Two of these stiffen the free side of a cage door, 23.25 mm apart. The outer one borders the door. The inner one also stands between the legs of the bolt's handle and blocks them, so that a paw cannot draw the bolt.

Heights are from the lowest door rail. The rails are 4 mm wire, at 0, 128, 255.8 and 390 mm, and cross in front. A bolt guide of 4 mm wire is fixed to both members at 179.5 and 229.5 mm. The bolt there is all that holds this side of the door shut.

A cat pushes outward with 100 N. Spread along the free edge, that is 25 N at each rail. It may also push at one corner alone; tell me what happens then. The door must open with one hand, so there will be no second bolt. Allow for 120,000 a year, used indoors.

Below the guide, the edge acts as a cantilever made of two wires. A push spread along it gives 25 × (179.5 + 51.5) = 5,775 N·mm. Two 4 mm wires, 6.28 mm³ each, bear this at 460 MPa. At 3.2 mm it would be about 900 MPa, beyond the 550 MPa yield of hard-drawn mild steel.

A push on the lower corner alone is not held. Its lever is 179.5 mm, so the pair yields at about 38 N. Wire of 5.5 mm would only just bear 100 N there and the corner would still spring open, so I accept this weakness with a single bolt.

The piece is a straight length of 393 mm, cut from coil. It ends 1.5 mm past the centres of the outer rails, within their outline, and is resistance-welded at each crossing before powder coating.

The part in FreeCAD (millimetres):

```python
"""Door edge wire."""

import FreeCAD as App
import Part
from FreeCAD import Vector

HEAVY = 4
TRIM = 1.5  # a wire ends this far past the centre of the last one that it crosses
DOOR_RAILS = (13, 141, 268.8, 403)  # heights from the frame wire under the door, 13 below the lowest door rail; the piece itself has y = 0 at that rail

d = HEAVY
span = DOOR_RAILS[-1] - DOOR_RAILS[0]

result = Part.makeCylinder(d / 2, span + 2 * TRIM, Vector(0, -TRIM, 0), Vector(0, 1, 0))
Part.show(result)
```
